- Ties the lower ends of a lifting axis together and carries its gripper.
- Datum: the ball screw's axis and the plate's top face; x to the rear, y sideways.
- Two guide shafts, 20 mm, at y ±36 mm. They must stop at a fixed depth and be released with hand tools. Three 4 mm lines leave one shaft's 14 mm bore downward.
- Screw end: a 6000 bearing, 26 mm across, lies from 1 to 9 mm below the top face. Its outer ring needs 2 mm of free room beneath.
- Gripper adapter, below: four M5 screws at x ±16, y ±26 mm, and two 6 mm dowels at x ±17 mm.
- Stop post, above: 14 mm across at x 15, y 15 mm, held by an M6 screw from below.
- Worst load: 2,000 N down through the post, which tries to pull the plate off the shafts.
- 50 a year.

Shafts, bearing and dowels must keep their places to each other, so all their seats are cut in one block of 6061, 130 x 46 x 25 mm.

Each shaft enters a 20 mm bore, 23 mm deep, and stops on a 2 mm shoulder. A 16 mm hole through the shoulder lets the lines out. The shoulder cannot resist a downward pull, so the plate is slit 2 mm wide from each bore to its end, and an M6 screw closes the slit. At about 9 kN of screw force and a friction of 0.15 on two sides, a shaft holds some 2.7 kN. The post stands off centre, so the nearer shaft takes 1.4 kN.

The bearing's bore is 26 mm wide and 11 mm deep, which leaves the 2 mm of float. The gripper's threads and dowel holes open below. The post's screw head is sunk 17 mm, so it stays clear of the gripper adapter with 8 mm of metal above it.

CAD program (OpenSCAD, mm):

```openscad
// Lower plate. The origin is on the ball screw's axis at the underside; the top face, the brief's datum, is at z = 25.

$fn = 96;
eps = 0.01;

PITCH_M5 = 0.8;
TAP_DRILL_M5 = 4.2;
CLEARANCE_M6 = 6.6;
COUNTERBORE_M6 = 11;
LEAD_IN = 0.5;
DOWEL = 6;

BEARING_6000 = [10, 15.1, 26, 8];
BLOCK = 130;
BLOCK_T = 46;
GUIDE_D = 20;
GUIDE_Y = 36;
END_T = 25;
CLAMP_Y = 56;
SLIT = 2;
GUIDE_SEAT = 23;  // the shafts stop on a shoulder at the foot of each bore
GUIDE_WAY = 16;
POST_AT = [15, 15];
END_BOLTS = [16, 26];
TOOL_DOWEL = 17;
LOOSE_SEAT = 11;

UP = [0, 0, 0];
DOWN = [180, 0, 0];
EAST = [0, 90, 0];
WEST = [0, -90, 0];

// Each hole opens at z = 0 and goes down.
module drill(d, depth, through = false) {
    bottom = depth + (through ? eps : 0);
    translate([0, 0, -bottom])
        cylinder(d = d, h = bottom + eps);
}

module bore(d, depth) {
    drill(d, depth);
    translate([0, 0, -LEAD_IN])
        cylinder(r1 = d / 2, r2 = d / 2 + LEAD_IN + eps, h = LEAD_IN + eps);
}

module tap_m5(depth) {
    drill(5, depth);
    drill(TAP_DRILL_M5, depth + 3 * PITCH_M5);
}

module ream(d, depth) {
    bore(d, depth);
    drill(d - 0.2, depth + 1);
}

module guide_holes() {
    for (s = [-1, 1])
        translate([0, s * GUIDE_Y, END_T]) rotate(UP) {
            drill(GUIDE_WAY, END_T, through = true);
            bore(GUIDE_D, GUIDE_SEAT);
        }
}

module clamp_holes() {
    for (s = [-1, 1]) {
        translate([BLOCK_T / 2, s * CLAMP_Y, END_T / 2]) rotate(EAST)
            drill(6, (BLOCK_T - SLIT) / 2, through = true);
        translate([-BLOCK_T / 2, s * CLAMP_Y, END_T / 2]) rotate(WEST)
            drill(CLEARANCE_M6, BLOCK_T / 2);
    }
}

module bearing_seat() {
    translate([0, 0, END_T])
        bore(BEARING_6000[2], LOOSE_SEAT);
    translate([0, 0, END_T - LOOSE_SEAT])
        drill(20, END_T - LOOSE_SEAT, through = true);
}

module underside_holes() {
    for (x = [-1, 1], y = [-1, 1])
        translate([x * END_BOLTS[0], y * END_BOLTS[1], 0]) rotate(DOWN)
            tap_m5(12);
    for (s = [-1, 1])
        translate([s * TOOL_DOWEL, 0, 0]) rotate(DOWN)
            ream(DOWEL, 8);
    translate([POST_AT[0], POST_AT[1], 0]) rotate(DOWN) {
        drill(CLEARANCE_M6, END_T, through = true);
        drill(COUNTERBORE_M6, 17);
    }
}

module slits() {
    for (s = [0, 1])
        mirror([0, s, 0])
            translate([-SLIT / 2, GUIDE_Y, -eps])
                cube([SLIT, BLOCK / 2 - GUIDE_Y + eps, END_T + 2 * eps]);
}

difference() {
    translate([-BLOCK_T / 2, -BLOCK / 2, 0])
        cube([BLOCK_T, BLOCK, END_T]);
    guide_holes();
    clamp_holes();
    bearing_seat();
    underside_holes();
    slits();
}
```
